- Turns a motor's rotation into the pull that closes a robot's claw.
- Datum: the rear face of its thrust bearing; forward is positive. The bearing has an 8 mm bore and is 11 mm wide.
- Motor: a 6 mm shaft with a 0.5 mm flat, from −14 to −3; its housing ends at −10. It gives 1.5 N m at 100 rpm, and 150 rpm free.
- The surrounding tube has a 22 mm bore, and an access hole, tapped M5 and so 4.2 mm clear, at −5.5.
- A bronze nut, threaded to suit, spans 27 to 53 with the claw shut and moves 12 mm forward to open it, in about 4 s. Nothing may pass 53.
- Pull: 1,740 N, forward on the screw. The grip must hold with the power off.
- Greased and enclosed.
- 30 a year.

Twelve millimetres in 4 s at 150 rpm is 10 turns, so the pitch should be about 1.2 mm. M8 × 1.25 fits that and the bearing's bore. Its lead is only 3.2 degrees, so it locks itself. With a friction of 0.15, 1,740 N take about 1.45 N m, just inside the motor's 1.5, so the thread must stay greased.

The pull puts 1,740 / 36.6 = 48 MPa on the thread's stress area, which 303 stainless carries easily. It is turned from bar in one piece with its coupling.

Behind the bearing an 11.5 mm collar bears on the inner ring and takes the pull. Behind that a 14 mm head has a 6 mm bore, 7 deep, for the motor's shaft, and an M4 set screw under the access hole. The thread is 32 mm long and ends at 51, 2 mm short of the limit. With the claw wide open, 12 mm of it still lies in the nut.

The part in FreeCAD (millimetres):

```python
"""Grip screw. It lies along z, with forward as +z; the brief's datum, the bearing's rear face, is at z = -69."""

import FreeCAD as App
import Part
from FreeCAD import Vector

GRIP_SHAFT_D = 6
GRIP_BEARING_X = -69
X, Y, Z = Vector(1, 0, 0), Vector(0, 1, 0), Vector(0, 0, 1)


def spun(outline):
    """The solid that an outline of (radius, z) sweeps about z."""
    points = [Vector(r, 0, z) for r, z in outline]
    return Part.Face(Part.makePolygon(points + points[:1])).revolve(Vector(0, 0, 0), Z, 360)


GRIP_SET_X = GRIP_BEARING_X - 5.5
GRIP_SCREW_END = -18

# The square outside corners get a lead-in chamfer
lead = 0.4
start = GRIP_SET_X - 4
screw = spun([
    (0, start),
    (14 / 2 - lead, start),
    (14 / 2, start + lead),
    (14 / 2, GRIP_BEARING_X - 1 - lead),
    (14 / 2 - lead, GRIP_BEARING_X - 1),
    (11.5 / 2, GRIP_BEARING_X - 1),
    (11.5 / 2, GRIP_BEARING_X - lead),
    (11.5 / 2 - lead, GRIP_BEARING_X),
    (8 / 2, GRIP_BEARING_X),
    (8 / 2, GRIP_SCREW_END - lead),
    (8 / 2 - lead, GRIP_SCREW_END),
    (0, GRIP_SCREW_END),
])

# Socket for the grip shaft
screw = screw.cut(Part.makeCylinder(GRIP_SHAFT_D / 2, 7, Vector(0, 0, start), Z))

# M4 set screw, its thread at the major diameter, from the side into the socket
screw = screw.cut(Part.makeCylinder(4 / 2, 5.5 + 1, Vector(7 - 5.5, 0, GRIP_SET_X), X))

result = screw
Part.show(result)
```
